The ankle of a walking exoskeleton rocks on one pin, through some 20° at every step. The pin lies across an aluminium housing that is closed by a lid.

- Housing and lid each have a blind 12 mm bore, 7 mm deep. The bores face each other, with their mouths 20 mm apart.
- The rocking part turns on two plain bushes, 14.02 mm bore and 8 mm long, centred 5.5 mm each side of the middle.
- The pin must not turn in the housing, and the lid must come off by hand.
- Load: 1.7 kN at each end.
- Dry indoor use.
- Yearly need: 160.

The bushes want a hard-wearing, true journal, and the bores are smaller than the bushes, so this is a stepped pin. It is turned from tempered 42CrMo4, ground on all three diameters in one holding, and blackened.

The journal is 13.98 mm and runs in the bushes with 0.04 mm clearance. The two ends differ on purpose. One is 12.03 mm and is pressed into the housing up to its shoulder, so the pin can't turn. The other is 11.99 mm, so the lid slides on and off. The journal is 19.95 mm long, so the lid closes before it meets the shoulder.

Each end is 6.8 mm long and stops 0.2 mm short of its bore's floor. Over that length 1.7 kN gives 21 MPa on the aluminium. Bending is about 50 MPa in the middle of the journal and 34 MPa at the shoulders, low for this steel.

The model, in CadQuery:

```python
"""Ankle pin. Pressed into the housing up to its shoulder; the lid slides over the other end."""

import cadquery as cq

SEAT = 0.01
PRESS = 0.03
RUN = 0.05
PIN_UNDER = 0.02
ANKLE_HALF = 18
ANKLE_PIN = 12
ANKLE_JOURNAL = 14
ANKLE_HUB = 10


end, tight, free, r = ANKLE_HALF - 1.2, (ANKLE_PIN + PRESS) / 2, (ANKLE_PIN - SEAT) / 2, (ANKLE_JOURNAL - PIN_UNDER) / 2
pin = (
    cq.Workplane("XZ")
    .polyline([
        (0, -end),
        (tight - 0.3, -end),
        (tight, 0.3 - end),
        (tight, -ANKLE_HUB),
        (r, -ANKLE_HUB),
        (r, ANKLE_HUB - RUN),
        (free, ANKLE_HUB - RUN),
        (free, end - 0.3),
        (free - 0.3, end),
        (0, end),
    ])
    .close()
    .revolve(360, (0, 0, 0), (0, 1, 0))
)

result = pin
```
